This plate ties together the motors, circuit boards and battery of a 1.1 kg quadcopter. Datum: its centre, x toward the nose.

Four motors sit 113 mm out on the diagonals. Their M3 screws are on a 16 mm circle, or 16 x 19 on some makes, and the shaft end needs 8 mm of free space. The supporting frame lies over the motor ends and, nearer the middle, under the plate, where it takes M3 screws 37 mm out on both axes. The boards stand on M3 screws in a 30.5 mm square. Four battery posts with M3 threads hang at x = ±45, y = ±20.

Each motor lifts 14 N, a landing pulls 140 N down on the posts, and a side hit reaches 50 g. A gyro and a 2.4 GHz aerial need it stiff and open to radio. Quantity: 3,000 a year.

Stiff, flat and transparent to radio points to glass-epoxy sheet. I take 3 mm G10, drilled and routed in one set-up, so all the hole patterns share one datum.

A 94 mm disc carries the boards, and four arms 15 mm wide run to 30 mm round ends under the motors. If the frame gave an arm no help, 14 N on the 66 mm from disc to motor would make 924 N mm. On 15 x 3² / 6 = 22.5 mm3 that is 41 MPa, far below the sheet's strength of about 340 MPa. A 50 g side hit I estimate at 170 MPa, to be tested. The inner corners have 2 mm radii.

The motor holes are short radial slots, which take both screw patterns round an 8 mm relief. The battery posts get small ears on the disc's edge. Each ear is only 21.5 mm from a frame screw, so the landing load has a short way out.

The model, in build123d:

```python
"""Centre plate."""

from math import hypot, sqrt
from build123d import *

M3_CLEAR = 3.2
MOTOR_R = 113
ARMS = (45, 135, 225, 315)
PLATE_T, PLATE_R, ARM_W, ARM_END_D = 3, 47, 15, 30
SPOKE_SCREW_R = 37
EAR_X, EAR_Y, EAR_R = 45, 20, 5.5
OVAL_AT, OVAL_L, OVAL_W = 37.5, 12, 9.5
MOTOR_CIRCLE, MOTOR_SLOT, MOTOR_RELIEF = 16, 1.5, 8  # motor face "16 x 16": four M3, opposite holes 16 apart; the slots also take "16 x 19"
STACK_PITCH = 30.5
STRAP_W = 20


def corners(x, y):
    return [(i * x, j * y) for i, j in ((1, 1), (-1, 1), (-1, -1), (1, -1))]


def motor_face(width):
    """Four radial slots for a motor's screws, and the relief for the end of its shaft."""
    with BuildSketch() as face:
        Circle(MOTOR_RELIEF / 2)
        with PolarLocations((MOTOR_CIRCLE + MOTOR_SLOT) / 2, 4, 45):
            SlotCenterToCenter(MOTOR_SLOT, width)
    return face.sketch


with BuildPart() as plate:
    with BuildSketch() as outline:
        Circle(PLATE_R)
        with PolarLocations(MOTOR_R / 2, 4, ARMS[0]):
            Rectangle(MOTOR_R, ARM_W)
        with PolarLocations(MOTOR_R, 4, ARMS[0]):
            Circle(ARM_END_D / 2)
        with Locations(*corners(EAR_X, EAR_Y)):
            Circle(EAR_R)
        roots = [v for v in outline.vertices() if abs(hypot(v.X, v.Y) - PLATE_R) < 0.01 and min(abs(v.X), abs(v.Y)) > 1]
        necks = [v for v in outline.vertices() if abs(abs(abs(v.X) - abs(v.Y)) - ARM_W / sqrt(2)) < 0.01 and hypot(v.X, v.Y) > 2 * PLATE_R]
        fillet(roots + necks, 2)
        with PolarLocations(OVAL_AT, 4, ARMS[0]):
            SlotOverall(OVAL_L, OVAL_W, mode=Mode.SUBTRACT)
        with PolarLocations(30, 2):
            SlotOverall(16, 3, rotation=90, mode=Mode.SUBTRACT)
        with PolarLocations(23, 2, 90):
            SlotOverall(STRAP_W + 2, 3, rotation=90, mode=Mode.SUBTRACT)
        with PolarLocations(MOTOR_R, 4, ARMS[0]):
            add(motor_face(M3_CLEAR), mode=Mode.SUBTRACT)
    extrude(amount=PLATE_T)
    with Locations(*corners(STACK_PITCH / 2, STACK_PITCH / 2), *corners(EAR_X, EAR_Y), *PolarLocations(SPOKE_SCREW_R, 4).locations):
        Hole(M3_CLEAR / 2, 2 * PLATE_T)

result = plate.part
```
